Smoke from a laser marker is drawn down through its work plate, a filter and a blower. This part closes that path off from the power supply beside it.

- Datum: the floor's upper face under the filter's middle; x right, y rear.
- Filter: 100 × 65 mm, put in from below. Carbon from z 7.5 to 25.5, then a soft 10 mm mat whose rim must seal.
- Blower: 58 mm round, 25 mm high, centre x -91; it draws in at its top. Its outlet, y 0 to 29, leaves at x -123. Its leads leave to the rear at x -56.5.
- Base wall: x -123.5. Mains supply: its side at y -36, as far as x 43.
- Work plate: underside at z 40. A 1 mm shield and a 3 mm foam gasket, squeezed to 2 mm, lie under it. Smoke enters within x ±46.5, y ±31.5.
- M3 threads in the floor: (-100, 41), (40, 41), (47.5, -40.5).
- Suction: 250 Pa.
- 1,000 a year; all tooling for the machine must stay within US$15,000.

The job is a closed smoke path in a crowded base, 1 mm from a mains supply. That calls for a plastic that doesn't feed a flame, so I mould it in ABS V0. Suction loads it little: 250 Pa × 0.176 m × 0.07 m = 3 N, which 2 mm walls carry.

It is an open-bottomed hood. The roof's inside is at z 32, which leaves 6.5 mm for the mat's rim and so squeezes it by a third. The same roof leaves 7 mm above the blower's inlet. A collar round a 95 × 63.5 mm mouth rises to z 37, where shield and gasket fill the gap to the plate.

A baffle between filter and blower ends level with the carbon's underside. Smoke must go through the filter, then under the baffle through 7.5 × 66 = 495 mm².

To keep the mould cheap, everything pulls along z, with 0.5° of draft on all but the ears, which are only 2.5 mm high. The notches for outlet and leads are open at the floor and lean 3°, so the mould's halves shut there without slides. They leave up to 1.75 mm beside the outlet, where nothing can reach once the hood stands 0.5 mm from the base wall. So a bead of silicone is laid first, on the floor and round the blower's outlet and leads, and the hood is set down into it; that closes the notches and seals the foot.

CAD program (CadQuery, mm):

```python
"""Fume duct. A hood on the floor with a baffle between filter and blower, and a collar up to the work plate; pulled along z.

x counts from the base's middle, so it is 10 more than in the brief; y and z are the brief's. Only DUCT_EARS gives y from the base's front, 147 before the filter's middle, and only FLOOR_Z, DECK and CARBON_Z give z from under the machine's feet, 10 below the floor's upper face.
"""

import math

import cadquery as cq

FRONT = (0, -1, 0)
REAR = (0, 1, 0)
LEFT = (-1, 0, 0)
CLEAR = {1.6: 1.8, 2: 2.4, 2.5: 2.9, 3: 3.4, 4: 4.5, 5: 5.5}  # ISO 273 medium
BASE_W = 230
SHELL_T = 1.5
FLOOR_Z = 7
FLOOR_T = 3
DECK = FLOOR_Z + FLOOR_T
DUCT_X, DUCT_Y, DUCT_W, DUCT_WALL, DUCT_DRAFT = (SHELL_T + 0.5 - BASE_W / 2, 62.5), 147, 70, 2, 0.5
DUCT_ROOF, DUCT_H, DUCT_EAR, DUCT_EAR_T, DUCT_CORNER, DUCT_R = 32, 37, (8, 7), 2.5, 3.5, 1
DUCT_EARS = [(-90, 188), (50, 188), (57.5, 106.5)]
FILTER_X = 10
FILTER_L = 100
DUCT_BAFFLE_X, DUCT_LEAD_IN = FILTER_X - FILTER_L / 2 - DUCT_WALL / 2 - 0.2, (0.8, 3)
DUCT_MOUTH = (95, 63.5, 1.5)
HATCH_T = 1.5
HATCH_POST = 12
CARBON_Z = FLOOR_Z - HATCH_T + HATCH_POST
BLOWER_R = 29
BLOWER_H = 25
BLOWER_LEADS_X = -46.5
BLOWER_LEADS_NOTCH = (5, 4)
DUCT_OUTLET, DUCT_SHUT_OFF = (BLOWER_R + 3.5, BLOWER_H + 0.3), 3  # the notches' sides lean, as the mould's halves shut on each other there


def rounded_rect(length, width, radius):
    return cq.Sketch().rect(length, width).vertices().fillet(radius)


def duct_plan(inset=0):
    plan = rounded_rect(DUCT_X[1] - DUCT_X[0] - 2 * inset, DUCT_W - 2 * inset, DUCT_CORNER - inset)
    return cq.Workplane("XY", origin=(sum(DUCT_X) / 2, 0, 0)).placeSketch(plan)


def duct_hull():
    roof = DUCT_ROOF + DUCT_WALL
    collar = (
        cq.Workplane("XY", origin=(FILTER_X, 0, roof))
        .placeSketch(rounded_rect(DUCT_MOUTH[0] + 2 * DUCT_WALL, DUCT_MOUTH[1] + 2 * DUCT_WALL, DUCT_MOUTH[2] + DUCT_WALL))
        .extrude(DUCT_H - roof, taper=DUCT_DRAFT)
    )
    hull = duct_plan().extrude(roof, taper=DUCT_DRAFT).union(collar)
    collar_foot = hull.faces("|Z").faces(">Z[-2]").val().innerWires()[0]
    return hull.newObject(collar_foot.Edges()).fillet(DUCT_R)


DUCT_NOTCHES = [  # for the blower's nose and for its leads; each on the foot of its wall, seen from outside
    (cq.Plane((DUCT_X[0], BLOWER_R / 2, 0), FRONT, LEFT), DUCT_OUTLET),
    (cq.Plane((BLOWER_LEADS_X, DUCT_W / 2, 0), LEFT, REAR), BLOWER_LEADS_NOTCH),
]


def duct_notch(wide, high):
    return (
        cq.Sketch()
        .push([(0, high / 2)])
        .trapezoid(wide, high, 90 - DUCT_SHUT_OFF)
        .reset()
        .vertices(">Y")
        .fillet(DUCT_R)
    )


def is_ceiling_or_baffle_end(edge):
    c = edge.Center()
    ceiling = abs(c.z - DUCT_ROOF) < 0.01
    baffle_end = abs(c.x - DUCT_BAFFLE_X) < 1.5 and abs(c.y) > 30 and 1 < c.z < DUCT_ROOF
    return ceiling or baffle_end


def is_ear_root(edge):
    c = edge.Center()
    at_ear = any(abs(c.x - x) < DUCT_EAR[0] / 2 + 0.1 for x, _ in DUCT_EARS)
    return at_ear and DUCT_W / 2 - 1.5 < abs(c.y) < DUCT_W / 2 + 0.1 and 1 < c.z < DUCT_EAR_T + 0.1


duct = duct_hull().cut(duct_plan(DUCT_WALL).extrude(DUCT_ROOF, taper=DUCT_DRAFT))

# the air passes under it
draft = math.radians(DUCT_DRAFT)
baffle_foot = CARBON_Z - DECK
half_tip = DUCT_WALL / 2 - (DUCT_ROOF - baffle_foot) * math.tan(draft)
baffle = (
    cq.Workplane("XZ", origin=(0, DUCT_W / 2 - 1, 0))
    .polyline([
        (DUCT_BAFFLE_X - DUCT_WALL / 2, DUCT_ROOF),
        (DUCT_BAFFLE_X - half_tip, baffle_foot),
        (DUCT_BAFFLE_X + half_tip - DUCT_LEAD_IN[0], baffle_foot),  # leads the filters in
        (DUCT_BAFFLE_X + half_tip + DUCT_LEAD_IN[1] * math.sin(draft), baffle_foot + DUCT_LEAD_IN[1] * math.cos(draft)),
        (DUCT_BAFFLE_X + DUCT_WALL / 2, DUCT_ROOF),
    ])
    .close()
    .extrude(DUCT_W - 2)
)
duct = duct.union(baffle)
duct = duct.edges().filter(is_ceiling_or_baffle_end).fillet(DUCT_R)

mouth = (
    cq.Workplane("XY", origin=(FILTER_X, 0, DUCT_ROOF))
    .placeSketch(rounded_rect(*DUCT_MOUTH))
    .extrude(DUCT_H - DUCT_ROOF, taper=DUCT_DRAFT)
)
duct = duct.cut(mouth)

for wall, size in DUCT_NOTCHES:
    duct = duct.cut(cq.Workplane(wall).placeSketch(duct_notch(*size)).extrude(-2 * DUCT_WALL))

for x, y in DUCT_EARS:
    out = 1 if y > DUCT_Y else -1
    r = DUCT_EAR[0] / 2
    ear = (
        cq.Workplane("XY", origin=(x, y - DUCT_Y, 0))
        .moveTo(-r, -out * DUCT_EAR[1])
        .lineTo(-r, 0)
        .threePointArc((0, out * r), (r, 0))
        .lineTo(r, -out * DUCT_EAR[1])
        .close()
        .moveTo(0, 0)
        .circle(CLEAR[3] / 2)
        .extrude(DUCT_EAR_T)
    )
    duct = duct.union(ear)
duct = duct.edges().filter(is_ear_root).fillet(DUCT_R)

result = duct
```
